- Inner side wall of a rubber track's running frame. An outer wall stands 120 mm away.
- Positions are (forward, up from the ground) in mm.
- Wheel axles, M12 screws: (150, 135), (379, 83), (608, 83), (837, 83), (708, 313). Spacer bars, M12: (235, 265), (455, 325), (915, 210).
- Hull flanges: eight M12 screws at 309, 381, 734 and 806 forward, 160 and 232 up.
- Drive shaft, 35 mm, passes at (315, 392). Four gearbox screws on a 115 mm circle round it need a socket from outside.
- The front idler's guide blocks, 40 x 24, slide at height 135, with centres from 1,012 to 1,082.
- Spring anchor: two M8 screws at (667.5, 116) and (667.5, 154), pushing rearward with 5 kN together.
- A rib 8 mm thick is welded on at height 107, from 715 to 1,095, against side load.
- The track's inner face wraps the sprocket and both idlers at 97 mm radius.
- Mud and stones get inside. 300 a year.

The plate has to join many points in one plane and stay away from moving rubber. I laser-cut it from 5 mm S355, which needs no tool and places every hole in one setting.

The outline is a narrow triangle. Round the rear idler its edge lies at 47 mm radius, 50 mm short of the rubber; in front the same radius is centred on the guide blocks' foremost place. Lobes of 24 mm radius reach out to the rollers, and one of 76 mm surrounds the drive shaft and the four 22 mm socket holes.

The idler's slot is 110 x 24.6 mm: 70 mm of travel plus the block, with 0.6 mm play in height. At the spring anchor each M8 screw brings 2.5 kN onto 8 x 5 mm, or 62 MPa. A large opening behind the anchor lets mud out. I leave plain metal along the rib's line so that its weld is unbroken.

CAD program (FreeCAD, mm):

```python
"""Inner frame plate."""

import math
import FreeCAD as App
import Part
from FreeCAD import Vector

SIDES = (-1, 1)
CLEAR = {3: 3.4, 4: 4.5, 5: 5.5, 6: 6.6, 8: 9, 10: 11, 12: 13.5, 16: 17.5}  # clearance holes, ISO 273


def polar(centre, radius, angle):
    return centre[0] + radius * math.cos(math.radians(angle)), centre[1] + radius * math.sin(math.radians(angle))


def heading(a, b):
    return math.degrees(math.atan2(b[1] - a[1], b[0] - a[0]))


def ring_of(centre, radius, count, start=0):
    return [polar(centre, radius, start + 360 * k / count) for k in range(count)]


def corners_of(centre, across, up):
    return [(centre[0] + i * across / 2, centre[1] + j * up / 2) for i in SIDES for j in SIDES]


CARCASS = 20
TREAD = 18
WHEEL_R = 97
AXLE_Z = WHEEL_R + CARCASS + TREAD
REAR_IDLER, SPROCKET, FRONT_IDLER = (150, AXLE_Z), (315, 392), (1067, AXLE_Z)
ROLLER_D = 90
ROLLERS = [(REAR_IDLER[0] + k * (FRONT_IDLER[0] - REAR_IDLER[0]) // 4, CARCASS + TREAD + ROLLER_D / 2) for k in (1, 2, 3)]
TOP_RUN, TOP_ANGLE = math.dist(SPROCKET, FRONT_IDLER), heading(SPROCKET, FRONT_IDLER)
TOP_ROLLER = polar(polar(SPROCKET, TOP_RUN / 2, TOP_ANGLE), WHEEL_R - ROLLER_D / 2, TOP_ANGLE + 90)  # carries the top run
FRAME_T = 5
FRAME_R = WHEEL_R - 50
ROLLER_LOBE, SPROCKET_LOBE, FRAME_BLEND = 24, 76, 30
FRAME_SPACERS = [(235, 265), (455, 325), (915, 210)]
TENSION = 55
TAKE_UP = 15  # what is left of the slot ahead of a new track
SLIDER = (40, 24, 6)  # the front idler's guide blocks
SEAT_Y = 660
SEAT_T = 15
SEAT_BOLTS = [(SEAT_Y + SEAT_T / 2, AXLE_Z + k * 19) for k in SIDES]
HULL_T = 4
FLOOR_Z = 230
KEEL_Z = FLOOR_Z - HULL_T
CARRIER_H = 60
FLANGE_PITCH = 72
CARRIERS = [(y, KEEL_Z - CARRIER_H / 2) for y in (345, 770)]
FRAME_BOLTS = [p for c in CARRIERS for p in corners_of(c, FLANGE_PITCH, FLANGE_PITCH)]
GEAR_PCD = 115
GEAR_BOLTS = ring_of(SPROCKET, GEAR_PCD / 2, 4, 45)


def outline(points, radius):
    """A cutter through the plate, with its upright edges rounded."""
    corners = [Vector(x, y, -1) for x, y in points]
    solid = Part.Face(Part.makePolygon(corners + corners[:1])).extrude(Vector(0, 0, FRAME_T + 2))
    return solid.makeFillet(radius, [e for e in solid.Edges if e.BoundBox.ZLength > FRAME_T])


def span_angles(wheels):
    """For wheels (x, y, radius) in clockwise order: the angle at which a band leaves each for the next. A negative radius lies outside the band."""
    return [heading(a, b) + math.degrees(math.acos((a[2] - b[2]) / math.dist(a[:2], b[:2]))) for a, b in zip(wheels, wheels[1:] + wheels[:1])]


def band(wheels):
    """The closed line round the wheels; it starts where it runs onto the first."""
    angles, edges = span_angles(wheels), []
    for k, (x, y, r) in enumerate(wheels):
        on, off, after = angles[k - 1], angles[k], wheels[(k + 1) % len(wheels)]
        middle = on - (on - off) % 360 / 2 if r > 0 else on + (off - on) % 360 / 2
        start, through, end = [Vector(*polar((x, y), r, a), 0) for a in (on, middle, off)]
        edges.append(Part.Arc(start, through, end).toShape())
        edges.append(Part.LineSegment(end, Vector(*polar(after, after[2], off), 0)).toShape())
    return Part.Wire(edges)


def circles(d, points):
    """Cutters for holes through the plate."""
    return [Part.makeCylinder(d / 2, FRAME_T + 2, Vector(x, y, -1)) for x, y in points]


def frame_plate():
    """A narrow triangle, with a lobe round the drive shaft and the gearbox's screws, and one for each roller."""
    hollow = lambda a, b, along: (*polar(polar(a, along, heading(a, b)), FRAME_R + FRAME_BLEND, heading(a, b) + 90), -FRAME_BLEND)
    lobe = lambda a, b, along, at: [hollow(a, b, along - 70), (*at, ROLLER_LOBE), hollow(a, b, along + 70)]
    top = [(*SPROCKET, SPROCKET_LOBE), hollow(SPROCKET, FRONT_IDLER, 130), *lobe(SPROCKET, FRONT_IDLER, TOP_RUN / 2, TOP_ROLLER), (FRONT_IDLER[0] + TAKE_UP, AXLE_Z, FRAME_R)]
    bottom = [wheel for at in reversed(ROLLERS) for wheel in lobe(FRONT_IDLER, REAR_IDLER, FRONT_IDLER[0] - at[0], at)]
    wheels = [*top, *bottom, (*REAR_IDLER, FRAME_R), hollow(REAR_IDLER, SPROCKET, math.dist(REAR_IDLER, SPROCKET) - 130)]
    plate = Part.Face(band(wheels)).extrude(Vector(0, 0, FRAME_T))

    cutters = circles(12.5, [REAR_IDLER, *ROLLERS, TOP_ROLLER, *FRAME_SPACERS])
    x, y = FRONT_IDLER[0] + (TAKE_UP - TENSION) / 2, AXLE_Z
    across, up = (TENSION + TAKE_UP + SLIDER[0]) / 2, (SLIDER[1] + 0.6) / 2
    cutters.append(outline([(x - across, y - up), (x + across, y - up), (x + across, y + up), (x - across, y + up)], 2))
    cutters += circles(CLEAR[8], SEAT_BOLTS)
    cutters.append(outline([(490, 150), (655, 150), (655, 265), (490, 320)], 20))  # lets the mud out
    return plate.cut(cutters)


plate = frame_plate()
plate = plate.cut(
    circles(CLEAR[12], FRAME_BOLTS)
    + circles(50, [SPROCKET])
    + circles(22, GEAR_BOLTS)  # for a socket on the gearbox's bolts
)

result = plate
Part.show(result)
```
